A transformer tank stands on two feet, and I'd like you to design them as one part. Each carries half of 340 kg, so 1,670 N, on a pole platform that may support it only at its bolts.

Datum is the foundation, below the middle between a foot's two bolts. These are M16, 400 mm apart; the other foot's pair lies parallel, 350 mm away. The tank's flat floor is 40 mm up. Across the tank it reaches 117 mm one way from the datum and 159 the other, so all bolts lie outside it. Lengthwise it runs on well past both feet.

On the 117 side hollow cooling fins overhang the bolts, with their lower ends 54 mm above the foundation. A fitter must still get a spanner on every nut, from the tank's ends. It's outdoors for decades, so no corner may hold rain. 800 a year.

The nuts have to be reached from the tank's ends, under the fins. That settles the section: a Z, with its upper flange under the floor and its sole pointing outward. The spanner then swings in the open, and rain runs off the sole's free edge.

It is laser-cut from 4 mm S235 and folded twice, 450 mm long and 40 high. The sole is 63 mm wide. From a bolt it is 32 mm to the web, which leaves room for a spanner's head, and 27 to the free edge. The upper flange is 30 mm wide. The holes are 18 mm for M16 and end 16 mm short of the foot's ends.

Supported only at the bolts, the foot is stressed most where its sole meets the web. There 835 N on a 32 mm lever bends some 70 mm of its length: 835 x 32 x 6 / (70 x 4²) = 143 MPa, under the yield of 235.

The model, in CadQuery:

```python
"""Foot. The sole points outward, so that it holds no rain and a spanner swings on the foundation nuts from the side, under the fins."""

import cadquery as cq
from cadquery.selectors import NearestToPointSelector

FOOT_H, FOOT_L, FOOT_T = 40, 450, 4  # Z sections under the floor
FOOT_TOE, FOOT_HEEL, FOOT_TOP = 27, 32, 30  # from a bolt to the sole's edge and to the web, and the flange on the floor
BASE_X = 400
BASE_HOLE = 18

web, back, top = -FOOT_HEEL, -FOOT_HEEL - FOOT_T, -FOOT_HEEL - FOOT_TOP
foot = (
    cq.Workplane("YZ")
    .polyline([(back, 0), (FOOT_TOE, 0), (FOOT_TOE, FOOT_T), (web, FOOT_T), (web, FOOT_H), (top, FOOT_H), (top, FOOT_H - FOOT_T), (back, FOOT_H - FOOT_T)])
    .close()
    .extrude(FOOT_L / 2, both=True)
    .edges(NearestToPointSelector((0, back, 0)) + NearestToPointSelector((0, web, FOOT_H)))
    .fillet(2 * FOOT_T)
    .edges(NearestToPointSelector((0, web, FOOT_T)) + NearestToPointSelector((0, back, FOOT_H - FOOT_T)))
    .fillet(FOOT_T)
    .faces("<Z")
    .workplane(origin=(0, 0, 0))
    .pushPoints([(-BASE_X / 2, 0), (BASE_X / 2, 0)])
    .hole(BASE_HOLE)
)

result = foot
```
